A removable hood covers the service hatch in the deck of a crop-spraying drone, with bare power connections underneath. Design the seal between hood and deck.

Taking the hatch's centre as datum, the opening is 170 x 150 mm with 16 mm corners. The hood's flange above it measures 200 x 180 mm with 22 mm corners. Six M4 screws hold it, at x = 0 and ±70, y = ±84, in threads that go right through the 4 mm deck. Around each screw the flange has a foot, 7.5 mm in diameter, that stands on the deck and holds the flange 2 mm above it.

The machine is hosed down nightly with pesticide on it, and works in sun and in air of up to 40 °C. The hood comes off often, and the seal must survive that. 3,000 a year.

The hood's feet fix the gap at 2 mm, so the seal only has to fill it with some pressure left. Closed-cell EPDM foam, 3 mm thick, is squeezed by a third. It takes up no water, and is soft enough for six screws to close a thin flange evenly.

The frame follows the flange outside and the hatch inside, which makes it 15 mm wide. Each foot passes through an 8 mm hole, so foam can't get under it and spoil the gap. That leaves 5 mm of unbroken foam between hole and hatch, so water that creeps in under a screw's head can't run on into the opening. It could still follow the screw's thread through the deck and drip onto the power connections, and foam around the foot can't stop that. So each screw has a rubber-faced sealing washer under its head, 10 mm across and 1.5 mm thick. An M4 x 10 screw is still long enough: below the washer, the 2.5 mm flange and the 2 mm gap, 10 - 1.5 - 2.5 - 2 = 4 mm is left, which fills the deck's thread.

It is one flat piece without a joint, cut on a steel-rule die. Outside each hole only 2 mm of foam is left, less than its thickness, and in a loose gasket that strip would tear as the hood comes and goes. So the foam is ordered with adhesive on its upper face and stuck to the hood's flange, which then carries the strip. The lower face stays bare, and lets go of the deck when the hood is lifted.

CAD program (FreeCAD, mm):

```python
"""Hood gasket."""

import FreeCAD as App
import Part
from FreeCAD import Vector

SIDES = (1, -1)
HATCH = (170, 150)
HOOD = (200, 180)
HOOD_SCREWS = [(x, 84 * j) for x in (-70, 0, 70) for j in SIDES]
GASKET = 3  # foam with adhesive on its upper face, which sticks to the hood's flange
HOOD_FOOT_D = 7.5


def pad(width, height, r, thickness):
    box = Part.makeBox(width, height, thickness, Vector(-width / 2, -height / 2, 0))
    corners = [e for e in box.Edges if e.BoundBox.ZLength > thickness / 2]
    return box.makeFillet(r, corners)


gasket = pad(*HOOD, 22, GASKET)
gasket = gasket.cut(pad(*HATCH, 16, GASKET))
for x, y in HOOD_SCREWS:
    gasket = gasket.cut(Part.makeCylinder((HOOD_FOOT_D + 0.5) / 2, GASKET, Vector(x, y, 0)))

result = gasket.removeSplitter()
Part.show(result)
```
